A small magnetic actuator trips our circuit breaker. Your part closes the front of its coil, and the magnet's flux must pass through it from the yoke into the moving stem.

Distances run forward from the coil's front face. The yoke is a U of 2 mm steel, 26 wide, with its legs 26 apart inside. Each leg has a 3.4 hole on its middle line, 3 mm forward. The stem is 10 in diameter and slides 10 mm along the coil's axis; your part guides it. Behind, the stem has a 12 mm shoulder that must stop against your part. In front, a spring of 13.5 outside and 11.1 inside diameter pushes off it with 40 N. The spring needs at least 12 mm of the 21 in front of the coil.

Dry, indoors, 4000 a year.

The flux rules out plastic or brass, so this is a square of plain S235, 26 x 26, filling the space between the yoke's legs.

It is 6 thick. The flux enters the stem through the bore's wall, π × 10 × 6 = 188 mm², against 79 mm² in the stem itself, so the small air gap there costs little. The spring keeps 15 mm.

The bore is reamed to 10.1, close enough to guide the stem. The 12 mm shoulder can't pass it and stops on the rear face; the front face is a flat seat for the spring.

Two edges are tapped M3, 3 mm from the coil's face, so screws through the yoke's legs hold the plate and draw the steel together. The threads are 6 deep and end about 2 mm short of the bore. The blank is laser cut, then drilled in a jig and zinc plated.

CAD program (FreeCAD, mm):

```python
"""Actuator end plate. Y runs rearward: the coil's front face is at Y = 2 and the spring's seat at Y = -4."""

import FreeCAD as App
import Part
from FreeCAD import Vector

SIDES = (-1, 1)
YOKE_HALF = 13
YOKE_Y = -4
COIL_Y = 2
STEM_D = 10

plate = Part.makeBox(2 * YOKE_HALF, COIL_Y - YOKE_Y, 2 * YOKE_HALF, Vector(-YOKE_HALF, YOKE_Y, -YOKE_HALF))
holes = [Part.makeCylinder((STEM_D + 0.1) / 2, COIL_Y - YOKE_Y, Vector(0, YOKE_Y, 0), Vector(0, 1, 0))]
for s in SIDES:
    holes.append(Part.makeCylinder(3 / 2, 6, Vector(0, YOKE_Y + 3, s * YOKE_HALF), Vector(0, 0, -s)))  # M3

result = plate.cut(holes)
Part.show(result)
```
